This part closes the upper end of a soft air-driven module and anchors it in a metal collar. Heights are from the module's end face; angles are from the module's flat.

**Below:** the module is soft silicone, 25 mm across. Over its last 3 mm it has a flat, 11 mm from the axis, which must set its angle.

**Around:** the collar's bore is 25.2 mm and 15 mm deep. It runs from 4 mm below the end face to a shoulder 11 mm up, where it narrows to 20 mm, with a groove of 26.8 mm from 2 to 5 mm up. A 3 mm dowel fixed in it points inward at 0 degrees, 9 mm up, and ends 10 mm from the axis. The collar goes on from above.

**Through it:** four 2 mm silicone tubes, one on the axis and three at 8 mm radius, at 60, 180 and 300 degrees.

**Loads:** 4 N pull, 47 N push, 0.3 N m bending. Ten a year.

The plug must bond to a silicone module and to silicone tubes, so it is cast in soft silicone too, and silicone adhesive joins all of them. It is poured in a simple mould that parts at the flat face of the bead.

The body is 25 mm across and 11 high and fills the collar's bore above the module, with 0.1 mm all round for adhesive. Over about 860 mm² of wall, a 4 N pull is only 0.005 MPa. A bead of 26.4 mm stands in the groove, so the plug is held by shape if the bond to metal weakens. The bead tapers upward to enter the bore easily.

Two features set the angle. A lug 3 mm deep lies on the module's flat. Above it, a notch 3 mm wide runs from the dowel's lower edge to the top, so the collar slides on with its dowel in place. The four tube holes are 2 mm, a close fit for gluing.

CAD program (OpenSCAD, mm):

```openscad
// Root plug. Closes the base module. It is bonded into the collar, where its bead keys the adhesive. Its lug lies on the module's flat, and its notch takes the dowel.

$fn = 96;

body_d = 25;
chambers = 3;
chamber_start = 180;  // the first bends the module toward its key flat
tube_d = 2;
port_r = 8;
layer_h = 10;  // of the module's end, from the part that bends to the end face
key_flat = 11;  // on each end of a module
key_h = 3;
end_ring_h = 6;
cap_socket = layer_h - end_ring_h;
plug_h = 11;  // root plug
bead_d = 26.4;
bead_z = 2;
bead_h = 2.6;
dowel_d = 3;
dowel_z = 13;
dowel_r = 10;
lead_in = 0.5;

r = body_d / 2;
eps = 0.01;

module blank() {
    rotate_extrude()
        polygon([
            [0, -key_h], [r, -key_h], [r, bead_z],
            [bead_d / 2, bead_z], [bead_d / 2, bead_z + 1],
            [r, bead_z + bead_h], [r, plug_h], [0, plug_h]
        ]);
}

// Leaves the lug below the plug
module key_cut() {
    translate([-body_d, -body_d, -key_h - eps])
        cube([body_d + key_flat, 2 * body_d, key_h + eps]);
}

module dowel_notch() {
    translate([dowel_r - lead_in, -dowel_d / 2, dowel_z - cap_socket - dowel_d / 2])
        cube([r, dowel_d, plug_h]);
}

module tube_hole() {
    translate([0, 0, -key_h - eps])
        cylinder(d = tube_d, h = key_h + plug_h + 2 * eps);
}

difference() {
    blank();
    key_cut();
    dowel_notch();
    tube_hole();
    for (i = [0 : chambers - 1])
        rotate([0, 0, chamber_start + i * 360 / chambers])
            translate([port_r, 0, 0])
                tube_hole();
}
```
